- Carries the upright hinge pin of a bumper flap, low inside a vehicle's side; one on the left and one on the right.
- Datum: the front face of a bulkhead, the inner face of a side skirt, and a level 54 mm above the ground.
- Skirt: 10 mm thick, with 5.5 mm holes at 34 and 68 mm ahead of the bulkhead, on the datum level.
- Hinge pin: shoulder screw, 12 mm shoulder, M10 thread 16 mm long, entering from above. Axis 77 mm ahead of the bulkhead and 27 mm in from the skirt.
- A switch bracket, 6 mm thick, is welded to the face that lies 40 mm in from the skirt.
- Room: the flap passes 14 mm above the datum level and 93 mm ahead of the bulkhead; the chassis floor lies 19 mm below.
- Load: 500 N in any horizontal direction, 44 mm above the datum level.
- 600 a year.

The block needs bulk for a thread and little else, so I saw it from 40 × 20 mm bright flat bar, 88 mm long. The bar's own face seats on the skirt and a sawn end on the bulkhead, which place the block without a jig.

The height of 20 mm takes the whole 16 mm thread of the pin and leaves 4 mm below the flap. The M10 hole goes right through. Two M5 threads, 12 mm deep, enter from the skirt's side at mid-height. The piece is therefore the same either way up, and one part serves left and right.

The worst pull, away from the skirt, tips the block about its lower edge, 54 mm below the load and 10 mm below the screws: 500 × 54 / 10 = 2.7 kN on the two together. Even one M5 screw could carry that.

S235 takes the bracket's weld.

The model, in OpenSCAD:

```openscad
// Hinge block. Its end lies on the bulkhead at x = 0, and its side on the skirt at y = 0.

$fn = 96;
eps = 0.01;

PITCH = 0.8;  // M5, ISO 261
PLATE = 10;
HALF_WIDTH = 350;
TUB_HALF = HALF_WIDTH - PLATE;
BULKHEAD_X = -430;
CHEEK_THREAD = 12;
TILLER_HUB = 20;
BAND_T = 5;
BAND_R = 334;
FLAP_T = 6;
FLAP_Y = BAND_R - BAND_T - FLAP_T;
BLOCK_SCREWS_X = [-498, -464];
HINGE_BLOCK = [88, 40, 20];
HINGE_X = -507;
HINGE_Y = FLAP_Y - TILLER_HUB / 2;

BLOCK_PIVOT = [HINGE_X - BULKHEAD_X, TUB_HALF - HINGE_Y, 0];

// A tapped hole from its mouth at z = 0 up to the drill's point.
module tapped_hole(size, pitch, depth) {
    core = size - pitch;
    floor_z = depth + 3 * pitch;
    rotate_extrude()
        polygon([
            [0, -eps],
            [size / 2, -eps],
            [size / 2, depth],
            [core / 2, depth],
            [core / 2, floor_z],
            [0, floor_z + 0.3 * core]
        ]);
}

difference() {
    translate([-HINGE_BLOCK[0], 0, -HINGE_BLOCK[2] / 2])
        cube(HINGE_BLOCK);
    translate(BLOCK_PIVOT)
        cylinder(d = 10, h = HINGE_BLOCK[2] + 2 * eps, center = true);
    for (x = BLOCK_SCREWS_X)
        translate([x - BULKHEAD_X, 0, 0])
            rotate([-90, 0, 0])
                tapped_hole(5, PITCH, CHEEK_THREAD);
}
```
